Chips and fingers must stay out of the open cable trough in a robot's base, and this guard, turning with the column above, covers it; 1,000 are needed a year. Measured from the turning axis, the column's flat underside reaches at least 390 mm out, except where its rear is open for the cables, and has six M6 threads on a 756 mm circle, the first at 30°; the base's rim, 972 mm across, ends 8 mm below that face, bosses hang from the column up to 338 mm out, and a 4 mm zeroing pin passes 515 mm out. Cables rise through a grommet for a 64 mm hole at x 425, y −25 mm, into the column's hollow rear, whose 10 mm walls leave it open below from x 335 to 482 mm and y −272 to 113 mm, and leave it forward by an unsealed 180 × 90 mm window that chips can reach from above; a cable clamp's two M6 screws pass into the column 436 mm out at 26°, 18 mm to each side of that radius.

A flat piece can do the whole job, so I laser-cut it from 2 mm DC01 sheet and paint it. No bend or tool is needed.

The outside is 1,000 mm. It overlaps the base's rim by 14 mm all round and stays 13 mm inside the zeroing pin. Below the sheet, 8 − 2 = 6 mm remain to the fixed rim. The 730 mm bore leaves 9.7 mm of sheet inside the screw holes.

A plain ring misses the column's open rear at one outer corner and along its front wall. The corner, at x 482, y −272 mm, lies 553 mm out, so a gap up to 53 mm wide and 139 mm long stays open beside the sheet, and a hand can reach through it and over the ring into the trough. The way down is a slot almost 30 mm wide and 258 mm long between the bore and the rear's front wall, and chips and fingers that come in by the cable window can pass it too.

So I run the outline out to x 490, y −280 mm at the corner, 8 mm past the opening and under the column's walls, and round it by 10 mm. It sweeps no wider than the column above it. The zeroing pin turns with the column at 77°, over 100° from this corner, and the corner passes 8 mm above the pin's fixed notch.

The bore runs in to a straight edge at x 330 mm, under the front wall, with a cut-out of 61 mm radius round the boss at x 280, y 0 mm, which is 116 mm across and so keeps 61 − 58 = 3 mm of air. The cut-out runs 280 + 61 − 335 = 6 mm past the wall, and leaves a slit 3 mm wide and 53 mm long beside the boss. No finger passes it; small chips can, as they can the 6 mm above the rim.

The column backs the sheet out to 390 mm, so 110 mm stand free; under the open rear it spans the 482 − 335 = 147 mm between the walls, which back it on both sides. The clamp's screws go through 6.6 mm holes into the column, so its pull doesn't load the sheet. Both outer edges are broken by 0.4 mm, since hands meet them.

The model, in build123d:

```python
"""Skirt."""

import math
from collections import namedtuple
from types import SimpleNamespace as Sizes
from build123d import *

Screws = namedtuple("Screws", "m length count pcd")
EDGE_BREAK = 0.4
CLEARANCE = {3: 3.4, 4: 4.5, 5: 5.5, 6: 6.6, 8: 9, 10: 11, 12: 13.5, 16: 17.5, 24: 26}
LOOP = Sizes(conduit=34.5, apart=35, out=444.5, bend=120, runs=232, clamps=26)
TWIN_CLAMP = Sizes(outside=42, width=20, foot=(14, 50, 3), screws=[(0, -18), (0, 18)])
BARREL_RADIUS, BARREL_AHEAD = 260, 28
COLUMN = Sizes(ring=390, under=360, deck=448, wall=10, boss=205, hub=245, well=417, barrel=BARREL_RADIUS, ahead=BARREL_AHEAD, mouth=280, far=115, far_wall=16, barrel_end=160, ribs=6)
SKIRT = Sizes(outside=1000, inside=730, thick=2, screws=Screws(6, 12, 6, 756), way=(425, -25),
              corner=(490, -280), rounding=10, front=330, boss=(280, 122))  # corner and front lie under the walls of the column's open rear; boss: how far out, and the cut-out round it
HARNESS_WAY = 64
LID_SCREWS = Screws(6, 12, 3, 60)


def up(z, x=0, y=0):
    return Pos(x, y, z)


def down(z, x=0, y=0):
    return Pos(x, y, z) * Rot(180, 0, 0)


def spin(angle):
    return Rot(0, 0, angle)


def polar(radius, angle):
    return radius * math.cos(math.radians(angle)), radius * math.sin(math.radians(angle))


def ring(at, screws):
    """Places on a pitch circle, set evenly to both sides of x."""
    return [at * Pos(*polar(screws.pcd / 2, (k + 0.5) * 360 / screws.count)) for k in range(screws.count)]


def spots(at, points):
    return [at * Pos(*point) for point in points]


HERE = Location()
CUT = Mode.SUBTRACT
STANDING = (Align.CENTER, Align.CENTER, Align.MIN)


def disc(d, z0, z1, at=HERE, mode=Mode.ADD):
    """A round boss or hole from z0 to z1, at one place or at several."""
    with Locations(*[place * up(min(z0, z1)) for place in (at if isinstance(at, list) else [at])]):
        Cylinder(d / 2, abs(z1 - z0), align=STANDING, mode=mode)


def outline_edges(plate, side):
    """Round a flat piece's top (side 1) or underside (side -1)."""
    return plate.faces().sort_by(Axis.Z)[::side][-1].outer_wire().edges()


LOOP_CLAMP = spin(LOOP.clamps) * down(COLUMN.under - SKIRT.thick, LOOP.out - 8.5)
LOOP_SCREWS = spots(LOOP_CLAMP * up(-SKIRT.thick), TWIN_CLAMP.screws)


def skirt_blank():
    """A ring that runs out at one corner, and in along a straight edge, to close the column's open rear."""
    (x, y), front, rim, bore = SKIRT.corner, SKIRT.front, SKIRT.outside / 2, SKIRT.inside / 2
    half = math.sqrt(bore ** 2 - front ** 2)  # of the straight edge
    with BuildPart() as skirt:
        with BuildSketch() as plan:
            with BuildLine():
                outer = ThreePointArc((x, -math.sqrt(rim ** 2 - x ** 2)), (-rim, 0), (math.sqrt(rim ** 2 - y ** 2), y))
                Polyline(outer @ 1, (x, y), outer @ 0)
            make_face()
            fillet(plan.vertices(), SKIRT.rounding)
            with BuildLine():
                inner = ThreePointArc((front, half), (-bore, 0), (front, -half))
                Line(inner @ 1, inner @ 0)
            make_face(mode=CUT)
        extrude(amount=SKIRT.thick)
        disc(SKIRT.boss[1], 0, SKIRT.thick, Pos(SKIRT.boss[0], 0), CUT)
        disc(HARNESS_WAY, 0, SKIRT.thick, Pos(*SKIRT.way), CUT)
        disc(CLEARANCE[LID_SCREWS.m], 0, SKIRT.thick, [Pos(at.position.X, at.position.Y) for at in LOOP_SCREWS], CUT)
        disc(CLEARANCE[SKIRT.screws.m], 0, SKIRT.thick, ring(HERE, SKIRT.screws), CUT)
    return skirt.part


blank = skirt_blank()

with BuildPart() as plate:
    add(blank)
    chamfer(outline_edges(plate, 1) + outline_edges(plate, -1), EDGE_BREAK)

result = plate.part
```
